A toy robot's blaster slides onto its base from the front and must come free after a short pull. This part, fixed to the base, holds it.

Datum: the base's seat, y back from the part's front end.
- Blaster: a 1.5 mm plate with its top at z 1.7 and a slot 16.3 wide, over y 0 to 12. Behind, a plate with its top at z 1.5 and a slot 31.6 wide, over y 39 to 51, and 38 of width above it. Between the two the opening is 21.8 wide. Ceiling at z 6.7.
- Free after 12 mm.
- Base: four keys 2.2 high, outer faces at x ±6.35, over y 7.4–19.8 and 37–49.3. Screws 2.6 at (0, 11) and (±11, 44.5).
- Contact strip 12.7 wide, 4.65 high, y 1.1–5.8, pins forward, held down by this part.
- Latch plunger at y 24.5: nose 3.6, flange 6.6 with its face at z 2.7.
- A child lifts the robot by the muzzle: 27 N with the jerk, 107 mm ahead of the front end.
- 100,000 a year.

The short pull rules out one long rail. I grip at two places, each with lips 11.6 mm long: a toe 21.2 mm wide and a heel 37.6 mm wide. After 12 mm the blaster's plates have left both, and the toe passes through its 21.8 mm opening.

Lifting by the muzzle levers about the rear end. The toe takes 27 × 158/45 = 95 N, or 47 N a lip. With 2.6 mm of overhang and the full length at the thinnest height of 2.3 mm, that is 12 MPa, which ABS bears. The thin wall between the strip's recess and the key pockets passes the pull on to the front screw; it is loaded harder and must be tested. The lips are 4 mm high, with ramps in front that draw the blaster down as it slides on.

Below, pockets take the keys with 0.05 mm of play each side, so the keys aim the part and the screws only hold it. A recess traps the contact strip behind two shoulders. A 3.9 mm hole guides the plunger's nose. All of it draws up or down, so injection moulding needs no slide.

CAD program (CadQuery, mm):

```python
"""Module shoe. The stepped T-rail that the blaster slides onto. Here the base's seat lies at z -37.2 and the part's front end at y 26."""

import math
import cadquery as cq

WALL = 1.5
SLIGHT = 0.6
PLAY = 0.2
PILOT_D = 2.1
PLUNGER_D = 3.6
PLUNGER_L = 5
PLUNGER_FLANGE = 6.6
NOTCH = 1
KEEL_Z = -37
SOCKET_FRONT = 26
SOCKET_REAR = 77
SOCKET_TOP = -31.3
SOCKET_NECK = 8
SOCKET_HEAD = 10.6
LIP_L = 12
LIP_RAMP = (5, 1.7)
HEEL_NECK = 15.6
HEEL_HEAD = 18.8
SOCKET_SCREWS, SOCKET_KEYS, KEY_X = [(0, 37), (11, 70.5), (-11, 70.5)], [(33.4, 45.8), (63, 75.3)], 6.4
LATCH_Y = 50.5
CONTACTS = 5
CONTACT_PITCH = 2.54
CASE_BOTTOM = -30.5


def rect(a0, a1, b0, b1):
    return [(a0, b0), (a1, b0), (a1, b1), (a0, b1)]


def both(half):
    """A symmetric outline from its +x half."""
    return [*half, *((-a, b) for a, b in reversed(half) if a)]


def slab(outline, start, end):
    """A drafted extrusion: the outline lies at start and shrinks toward end."""
    return cq.Workplane("XY", origin=(0, 0, start)).polyline(outline).close().extrude(end - start, taper=SLIGHT)


def turned(at, profile):
    """A revolve of corners (radius, height)."""
    return cq.Workplane("XZ", origin=(*at, 0)).polyline(profile).close().revolve(360, (0, 0, 0), (0, 1, 0))


STRIP_Y = (SOCKET_FRONT + 1.1, SOCKET_FRONT + 5.8)
LATCH_TIP = CASE_BOTTOM + NOTCH

foot, under, heel = KEEL_Z - PLAY, KEEL_Z + WALL + PLAY, SOCKET_REAR - LIP_L
(run, rise), strip = LIP_RAMP, CONTACTS * CONTACT_PITCH / 2 + 0.1
lead, slope = 0.3, math.tan(math.radians(SLIGHT))


def ear(root, x, y):
    ramp = cq.Workplane("YZ").polyline([(y, under), (y, under + rise), (y + run, under)]).close().extrude(25)
    outline = [(root - 1.2, y + 0.2), (x - 1, y + 0.2), (x, y + 2.6), (x, y + LIP_L - 0.2), (root - 1.2, y + LIP_L - 0.2)]
    return slab(outline, under, SOCKET_TOP).cut(ramp)


# the neck and its wider heel, drafted both ways from the parting line
neck = both([(SOCKET_NECK - 0.5, SOCKET_FRONT), (SOCKET_NECK, SOCKET_FRONT + 1.5), (SOCKET_NECK, heel + 4)])
heel_neck = both([(HEEL_NECK - 1, heel), (HEEL_NECK, heel + 2.5), (HEEL_NECK, SOCKET_REAR)])
lower, upper = (slab(neck, under + rise, end).union(slab(heel_neck, under + rise, end)) for end in (foot, SOCKET_TOP))
socket = lower.union(upper)

# their ramps draw the blaster down
for lip in (ear(SOCKET_NECK, SOCKET_HEAD, SOCKET_FRONT), ear(HEEL_NECK, HEEL_HEAD, heel)):
    socket = socket.union(lip).union(lip.mirror("YZ"))

# contact strip
strip_top = SOCKET_TOP - 1.2
socket = socket.cut(
    slab(rect(-strip, strip, STRIP_Y[0] - 0.05, STRIP_Y[1] + 0.1), foot, strip_top)
    .union(slab(rect(0.7 - strip, strip - 0.7, SOCKET_FRONT - 1, STRIP_Y[0] + 2), foot, strip_top))
)

# the base's keys stand in these
(start, end), (_, last) = SOCKET_KEYS
pocket_top = SOCKET_TOP - WALL
leg = slab(rect(2.6, KEY_X, start - 0.1, end + 0.1), foot, pocket_top)
socket = socket.cut(
    slab(rect(-KEY_X, KEY_X, LATCH_Y - 10.5, end + 0.1), foot, pocket_top).union(leg).union(leg.mirror("YZ"))
)
socket = socket.cut(slab(rect(-KEY_X, KEY_X, LATCH_Y + 4.7, last + 0.1), foot, pocket_top))

# screw holes, with a lead-in and drafted for their core pins
r, top = PILOT_D / 2, SOCKET_TOP + 1
for at in SOCKET_SCREWS:
    socket = socket.cut(turned(at, [
        (0, foot - 1), (r + lead, foot - 1), (r + lead, foot), (r, foot + lead),
        (r - (top - foot) * slope, top), (0, top),
    ]))

# the plunger's bore, wider below for its flange
r, flange_r, seat = (PLUNGER_D + 0.3) / 2, (PLUNGER_FLANGE + 0.4) / 2, LATCH_TIP - PLUNGER_L
socket = socket.cut(turned((0, LATCH_Y), [
    (0, foot - 1), (flange_r + lead, foot - 1), (flange_r + lead, foot), (flange_r, foot + lead), (flange_r, seat),
    (r, seat), (r - (top - seat) * slope, top), (0, top),
]))

result = socket
```
